The last gear of a toy's drive also carries the road wheel, which a child pushes on and pulls off by hand. Measured from the gear's lower face, a driving pinion of 10 teeth, module 0.6, shifted +0.3, meshes up to z = 3.6 on a centre 12 mm away, for a 3 to 1 step. The housing offers an 8.5 mm bore from z = 4.2 to 8.3, and a fixed 2 mm steel pin stands on the axis up to z = 12.9. The wheel's hub butts at z = 8.7 and is 13 mm long, with a hexagon bore 6 mm across flats that tapers 0.6 degrees a side. The wheel's tyre is 68 mm across. Pushing the toy along puts 0.2 N m through it. Make 20,000 a year.

The step needs 30 teeth, shifted −0.3 to suit the pinion. The push gives 200/9 = 22 N at the teeth, so the face uses the full 3.6 mm.

One acetal moulding does the rest. A thrust hub 11.5 mm across stops 0.2 mm short of the housing, and an 8.3 mm journal runs in its bore. Then comes a hexagon 5.9 mm across flats, tapered like the wheel's bore. It flares where it meets the shoulder, because the bending from the wheel is greatest there. A sideways push at the tyre acts 34 mm from the axis, and the hexagon's section modulus is 21 mm³. Without the pin's help it therefore reaches acetal's yield, about 65 MPa, at 65 × 21/34 = 40 N, with nothing in hand. The 2.1 mm bore takes the steel pin through this section, so the pin helps to hold the wheel straight.

Beyond the pin, a 2.8 mm slot and a 3.8 mm bore split the last 9 mm into two prongs. Their barbs, 0.4 mm high, spring out behind the hub and overlap it by 0.35 mm. Sloping flanks let the wheel come off again; the push-on and pull-off forces need a test. Two slides form the barbs.

CAD program (CadQuery, mm):

```python
"""Output gear. The last gear with its thrust hub, its journal and the split hexagon for the road wheel, which flares into the shoulder."""

import math
import cadquery as cq

PITCH = 12
DRAFT = 0.6
LEAD_IN = 0.3
AXLE_PLAY = 0.1
BARB_W = 2.2
BARB_LAND = 0.15
BEAM_T = 6
REAR_W = 13
RIM_HUB_IN = 8.5
RIM_HUB_OUT = 4.5
DRIVE_AF, DRIVE_BORE, DRIVE_SLOT, DRIVE_PRONG_L = 6, 3.8, 2.8, 9    # the hexagon yields at about 40 N sideways at the tyre
DRIVE_BARB_H, DRIVE_BARB_L, DRIVE_FLANK = 0.35, 1.8, 60             # estimated, not tested: the wheel goes on with 7 N and holds to 35 N
EAR_Z = 34.5                    # used only to place the shoulder
SHIFT, BACKLASH = 0.3, 0.1
LAST_MODULE = 0.6
OUTPUT_Z = 30
LAST_FACE = 3.6
GEAR_LEVEL = 2.7
GEAR_PLAY = 0.2
GEAR_BASE = 30.7
OUTPUT_D = 8.3
OUTPUT_HUB_D = 11.5
OUTPUT_CORING = (6, 13)
OUTPUT_RUN_D = 2.1
OUTPUT_BASE = GEAR_BASE + 3 * GEAR_LEVEL
GEAR_TOP = OUTPUT_BASE + LAST_FACE + 3 * GEAR_PLAY
BOX_Y = -(PITCH + BEAM_T / 2 + EAR_Z)
REAR_Y = REAR_W / 2
OUTPUT_SHOULDER = REAR_Y - RIM_HUB_IN - BOX_Y


def slope(height, angle=DRAFT):
    return height * math.tan(math.radians(angle))


def turned(*outline):
    """A solid of revolution about z from (radius, z) corners."""
    return cq.Workplane("XZ").polyline(outline).close().revolve(360, (0, 0), (0, 1))


def post(d, z, angle=DRAFT):
    """A round post or pin on the z axis, d across at z[0] and narrowing toward z[1]."""
    return turned((0, z[0]), (d / 2, z[0]), (d / 2 - slope(abs(z[1] - z[0]), angle), z[1]), (0, z[1]))


def ring_pocket(inner_d, outer_d, z, angle=1):
    lean = slope(abs(z[1] - z[0]), angle)
    return turned((inner_d / 2, z[0]), (outer_d / 2, z[0]), (outer_d / 2 - lean, z[1]), (inner_d / 2 + lean, z[1]))


def hexagon(flats, z, angle):
    """A hexagon bar along z, which narrows by angle toward z[1]."""
    corners = flats / math.cos(math.radians(30))
    return cq.Workplane("XY", origin=(0, 0, z[0])).polygon(6, corners).extrude(z[1] - z[0], taper=angle)


def bore(d, z):
    """A round bore with a lead-in at z[0]."""
    return turned((0, z[0]), (d / 2 + LEAD_IN, z[0]), (d / 2, z[0] + LEAD_IN), (d / 2, z[1]), (0, z[1]))


def axle_split(tip, width, depth):
    """The slot that parts an axle's end into two prongs, which close along y."""
    return cq.Workplane("XY", origin=(0, 0, tip)).rect(PITCH, width).extrude(-depth, taper=DRAFT)


def barbs(hole, catch, height, length, flank):
    """Two barbs that spring out behind a hub whose bore ends at catch, hole across its flats; they let go under a firm pull."""
    flat, crest = (hole - AXLE_PLAY) / 2, hole / 2 + height
    top = catch + slope(height, 90 - flank)
    side = [(flat, catch), (crest, top), (crest, top + BARB_LAND), (flat - 0.1, catch + length)]
    other = [(-y, z) for y, z in reversed(side)]
    return cq.Workplane("YZ").polyline(side + other).close().extrude(BARB_W / 2, both=True)


def teeth(count, shift, phase, module):
    """An involute spur gear's outline, 20 degrees; phase 0 puts a tooth on +x and 0.5 a gap."""
    alpha, pitch_r = math.radians(20), module * count / 2
    base, tip, root = pitch_r * math.cos(alpha), pitch_r + module * (1 + shift), pitch_r - module * (1.25 - shift)
    thick = module * (math.pi / 2 + 2 * shift * math.tan(alpha)) - BACKLASH / 2

    def half_angle(r):
        roll = math.acos(min(base / r, 1))
        return thick / (2 * pitch_r) + math.tan(alpha) - alpha - math.tan(roll) + roll

    def at(r, angle):
        return r * math.cos(angle), r * math.sin(angle)

    step, middle = 2 * math.pi / count, (base + tip) / 2
    foot, waist, crest = half_angle(base), half_angle(middle), half_angle(tip)
    outline = cq.Workplane("XY").moveTo(*at(root, phase * step - foot))
    for k in range(count):
        a = (k + phase) * step
        outline = (
            outline.lineTo(*at(base, a - foot))
            .threePointArc(at(middle, a - waist), at(tip, a - crest))
            .lineTo(*at(tip, a + crest))
            .threePointArc(at(middle, a + waist), at(base, a + foot))
            .lineTo(*at(root, a + foot))
            .lineTo(*at(root, a + step - foot))
        )
    return outline.close()


shoulder, hub = OUTPUT_SHOULDER - OUTPUT_BASE, RIM_HUB_IN + RIM_HUB_OUT
flats, tip = DRIVE_AF - AXLE_PLAY, shoulder + hub + DRIVE_BARB_L

result = (
    teeth(OUTPUT_Z, -SHIFT, 0.5, LAST_MODULE).extrude(LAST_FACE)
    .union(post(OUTPUT_HUB_D, (LAST_FACE, GEAR_TOP - OUTPUT_BASE - GEAR_PLAY)))
    .union(post(OUTPUT_D, (LAST_FACE, shoulder)).faces(">Z").edges().chamfer(LEAD_IN))
    .union(hexagon(flats + 2 * LEAD_IN, (shoulder, shoulder + 2 * LEAD_IN), 45))
    .union(hexagon(flats, (shoulder, tip), DRAFT).faces(">Z").edges().chamfer(LEAD_IN))
    .union(barbs(DRIVE_AF - 2 * slope(hub), shoulder + hub, DRIVE_BARB_H, DRIVE_BARB_L, DRIVE_FLANK))
    .cut(axle_split(tip, DRIVE_SLOT, DRIVE_PRONG_L))
    .cut(post(DRIVE_BORE, (tip, tip - DRIVE_PRONG_L)))
    .cut(bore(OUTPUT_RUN_D, (0, tip)))
    .cut(ring_pocket(*OUTPUT_CORING, (0, LAST_FACE / 2)))
)
```
